Four floor slats have to be held together as one loose panel, which the owner of a dog kennel lifts out every week. One cross-piece goes under each end of the slats. Sizes in mm, from the slats' ends and undersides.

- Slats: pine, 10 thick; three are 64.5 wide and one 51, with gaps of 1.5. The panel is 249 wide, and the next panel lies close on one side.
- A ledge carries the panel. Its top is 10 below the slats' undersides, and it reaches 19 in from their ends.
- A dog may put 300 N on the end of any one slat. This load must not pass through the fastenings.
- Damp, with regular washing.
- 40,000 a year.

The cleat works in compression: it fills the 10 between slats and ledge, so a paw's load goes straight down through wood. The worst case is the 51 wide slat. 300 N over 19 x 51 is 0.3 MPa, little for pine across the grain.

The fastenings then only hold the panel together when it is lifted. Staples 18 long, driven from below, pass the 10 of cleat and enter the slat by 8. They stop 2 short of the surface the dog lies on.

It is 249 long, the full width of the panel, so every slat is supported right across and nothing projects toward the next panel. At 24 wide it covers the 19 of ledge and runs 5 past it.

It is planed pine, crosscut with no holes. The long edges are rounded to 1 for the hands that lift it.

The model, in OpenSCAD:

```openscad
// Long cleat, centred on the origin: the slats' undersides lie at z = 5 and their ends at y = -12.

$fn = 96;

SMALL_ARRIS = 1;
SLAT_PITCH = 66;
EDGE_SLAT_W = 51;
CLEAT_W = 24;
CLEAT_T = 10;
LONG_CLEAT_L = 3 * SLAT_PITCH + EDGE_SLAT_W;

module long_cleat() {
    rotate([90, 0, 90])
        linear_extrude(height = LONG_CLEAT_L, center = true)
            offset(r = SMALL_ARRIS)
                offset(delta = -SMALL_ARRIS)
                    square([CLEAT_W, CLEAT_T], center = true);
}

long_cleat();
```
